Two folding legs hang from a robot's housing. One transverse part joins them to each other and to the housing above.

Datum: x from the middle, y back from the front face, z up from the underside.
- Leg brackets: flat steel plates whose inner faces stand at x ±96. They are joined to this part for good.
- Housing: four M5 bolts from below at (±28, 40) and (±65, 22). A steel ring, 12.7 mm across, stands on this part at each bolt.
- Room under the housing: 27.8 mm high at the front and 55.5 mm deep, but the housing's floor hangs into it. That floor starts 2.48 mm behind the front face and 2.44 mm above the underside, and reaches out to x ±93.5. Its edges along the front and sides are rounded to 4 mm or more. It has 15 mm holes for the rings.
- A type plate with two 2 mm pins goes on the front, at x 35 and 87, z 13.5.
- Worst load: 100 N pushed on one leg, 223 mm below its hip, twists that end with 22 N m.
- Dry workshop; 200 a year.

The twist enters at the ends and leaves through the bolts, so the part needs a stiff corner at each bracket. I fold an open tray from one sheet: a front, a floor and two sides. It is 192 mm wide, 54 mm deep and 27.5 mm high.

The sheet is 2.28 mm S355, and its inside bend radius of 3.5 mm is 1.5 thicknesses. The floor reaches out under the sides to the same plane at x ±96. Each bracket can therefore be welded to a side and to the floor's edge, and the twist does not hang on one weld line. Small reliefs and a 0.4 mm gap let the sides fold past the floor.

The bolt holes are 5.5 mm, in two rows 18 mm apart. As a couple across the rows, 22 N m is 1.2 kN, which even a single M5 carries. Zinc plating follows the welding, so the joints are covered too.

The part in CadQuery (millimetres):

```python
"""Cross member. X runs from the middle, Y down from the front's top edge, Z back from the front face.
CROSS_LOW, CROSS_TOP and TYPE_AT hold heights in the whole robot, where the underside lies at 300.5."""

import cadquery as cq

SIDES = (1, -1)
STEEL_T = 2.28
CLEAR = {3: 3.4, 4: 4.5, 5: 5.5, 6: 6.6}
CROSS_W, CROSS_D = 192, 54
CROSS_LOW, CROSS_TOP = 300.5, 328
CROSS_R, CROSS_RELIEF, CROSS_GAP = 3.5, 1, 0.4
TONGUE_BOLT, SIDE_BOLT = (28, 40), (65, 22)  # four M5 from below, in two rows
TYPE_AT = (61, 314)
TYPE_PIN_X = 26
TYPE_PIN = (2, 3, 3.7, 1.3)

BOLTS = [(s * x, y) for x, y in (TONGUE_BOLT, SIDE_BOLT) for s in SIDES]
CROSS_H = CROSS_TOP - CROSS_LOW
TYPE_PINS = [(TYPE_AT[0] + s * TYPE_PIN_X, TYPE_AT[1]) for s in SIDES]

OUTER_R = CROSS_R + STEEL_T
x = CROSS_W / 2 - OUTER_R - CROSS_RELIEF
y = CROSS_H - OUTER_R - CROSS_RELIEF
wing = OUTER_R + CROSS_RELIEF
low = CROSS_H - STEEL_T - CROSS_GAP
side_z = OUTER_R + 0.5  # the sides reach their full height just behind the bend
MIDDLE = (True, False, False)

# Front with the two sides folded back
inside = (
    cq.Workplane("XY", origin=(0, 0, STEEL_T))
    .box(CROSS_W - 2 * STEEL_T, y, CROSS_D, centered=MIDDLE)
    .edges("|Y and <Z").fillet(CROSS_R)
)
side_plates = (
    cq.Workplane("XY", origin=(0, 0, side_z))
    .pushPoints([(s * (CROSS_W - STEEL_T) / 2, low / 2) for s in SIDES])
    .box(STEEL_T, low, CROSS_D - side_z, centered=(True, True, False))
)
front = (
    cq.Workplane("XY")
    .box(CROSS_W, y, CROSS_D, centered=MIDDLE)
    .edges("|Y and <Z").fillet(OUTER_R)
    .cut(inside)
    .union(side_plates)
    .edges("|X and >Z").fillet(1)
)

# The floor reaches out under the sides, so that each leg bracket is welded to both.
above_floor = (
    cq.Workplane("XY", origin=(0, 0, STEEL_T))
    .box(2 * x, CROSS_H - STEEL_T, CROSS_D, centered=MIDDLE)
    .edges("|X and >Y and <Z").fillet(CROSS_R)
)
wings = (
    cq.Workplane("XY", origin=(0, CROSS_H - STEEL_T, wing))
    .box(CROSS_W, STEEL_T, CROSS_D - wing, centered=MIDDLE)
    .edges("|Y and >Z").fillet(1)
)
floor = (
    cq.Workplane("XY")
    .box(2 * x, CROSS_H, CROSS_D, centered=MIDDLE)
    .edges("|X and >Y and <Z").fillet(OUTER_R)
    .cut(above_floor)
    .union(wings)
)


def in_relief(edge):
    """The inner corners of the bend reliefs."""
    c = edge.Center()
    return abs(abs(c.x) - x) < 1e-3 and (abs(c.y - y) < 1e-3 or abs(c.z - wing) < 1e-3)


bolt_holes = (
    cq.Workplane("XZ", origin=(0, CROSS_H, 0))
    .pushPoints(BOLTS)
    .circle(CLEAR[5] / 2)
    .extrude(STEEL_T)
)
pin_holes = (
    cq.Workplane("XY")
    .pushPoints([(px, CROSS_TOP - pz) for px, pz in TYPE_PINS])
    .circle(TYPE_PIN[0] / 2)
    .extrude(STEEL_T)
)

result = (
    front.union(floor)
    .edges().filter(in_relief).fillet(0.8)
    .cut(bolt_holes)
    .cut(pin_holes)
)
```
